Tail fin and rudder in one for a fish-shaped indoor model aeroplane. Datum: the hinge line, on the body's left face; x toward the belly from the body's axis, y aft, in mm.
- The body ends in a square edge, 6 thick, from x -91 to 82. Gap: 0.6, centred on the hinge line. Three strips of fibre-reinforced tape, 25 wide, join the two left faces. A fourth piece, 170 long, lines the body's edge, the gap and the rudder's front edge, so that no load peels the strips. Together they are the hinge.
- It swings 35° each way against an air moment of 0.05 N·m at full throw.
- The control horn stands on the right face at x 28.7. Its foot is 20 long and 1.5 thick, from y 9 to 29, and its toe rests on the face from y 6.5.
- The travel crate leaves 260 behind the hinge.
- The audience should recognise a fish's tail from 20 m.
- It is the rearmost part, so every gram counts against the balance.
- 20 a year are built.

A fish's tail is a flat fan, and so is a good rudder, so one sheet does both jobs. I use 6 mm foam to match the body's edge, bought green so that no paint adds weight this far aft.

The laser cuts a smooth outline that leaves the body at its own height of 173 mm, widens to about 232 mm and ends 165 mm behind the hinge.

The hinge line is on the left face, so the front edge is bevelled at 45° from the right, leaving a 0.5 mm land. This allows the 35° swing with 10° in hand. On the right face the bevel reaches 5.8 mm aft. The horn's toe therefore still stands on full foam, and its slit begins behind the bevel at 8.3 mm.

CAD program (CadQuery, mm):

```python
"""Rudder. The origin is on the hinge line and x runs toward the belly, but here y runs forward, so aft is -y.
z runs from the left face to the right one. A station is a distance behind the fish's mouth; the hinge is at 604."""

import cadquery as cq
from math import radians, tan

FOAM = 6  # every sheet
TAIL_FIN = [(-100, 630), (-109, 663), (-114, 692), (-113, 715), (-101, 736), (-80, 752), (-48, 764), (-10, 769), (32, 768),
            (65, 761), (95, 748), (112, 730), (118, 709), (117, 686), (107, 658), (95, 631)]
RUDDER_STATION, RUDDER_BACK, RUDDER_BELLY = 604, -91, 82
HINGE_HALF = 267
HINGE_GAP, HINGE_LAND = 0.6, 0.5  # the gap is set in taping
HORN_T = 1.5
HORN_TAB_AT = 19
HORN_TAB_L = 20
WIRE_R = 1.6
WIRE_PIN = 2
ROD_SPLAY = 5  # degrees, of the rudder's pushrod to the plane of its servo arm
SERVO_UP = 4.5
COLLAR_H = 2.5
ARM_HUB_H = 3
ARM_T = 1.2
ARM_Z = SERVO_UP + COLLAR_H + 0.4 + ARM_HUB_H - ARM_T / 2
RUDDER_SERVO_X, RUDDER_SERVO_STATION = -23, 181
WIRE_RISE = WIRE_PIN / 2 + WIRE_R * tan(radians(90 - ROD_SPLAY) / 2)


def rod_rise(run):
    return 2 * WIRE_RISE + run * tan(radians(ROD_SPLAY))


RUDDER_HORN_X = round(RUDDER_SERVO_X + ARM_Z + rod_rise(RUDDER_STATION - RUDDER_SERVO_STATION), 1)


def hinge_bevel():
    """Section of what the bevel takes off a hinge edge; the tape's face is z = 0 and the hinge line the x axis."""
    edge, depth = -HINGE_GAP / 2, FOAM - HINGE_LAND
    return (
        cq.Workplane("YZ")
        .polyline([(edge + HINGE_LAND, 0), (edge + HINGE_LAND, FOAM + 1), (edge - depth - 1, FOAM + 1)])
        .close()
    )


front = [(RUDDER_BACK, -HINGE_GAP / 2), (RUDDER_BELLY, -HINGE_GAP / 2)]
rudder = (
    cq.Workplane("XY")
    .moveTo(*front[0])
    .spline([(x, RUDDER_STATION - s) for x, s in TAIL_FIN] + [front[1]], includeCurrent=True)
    .close()
    .moveTo(RUDDER_HORN_X, -HORN_TAB_AT)
    .slot2D(HORN_TAB_L + HORN_T, HORN_T, 90)
    .extrude(FOAM)
    .cut(hinge_bevel().extrude(HINGE_HALF, both=True))
)

result = rudder
```
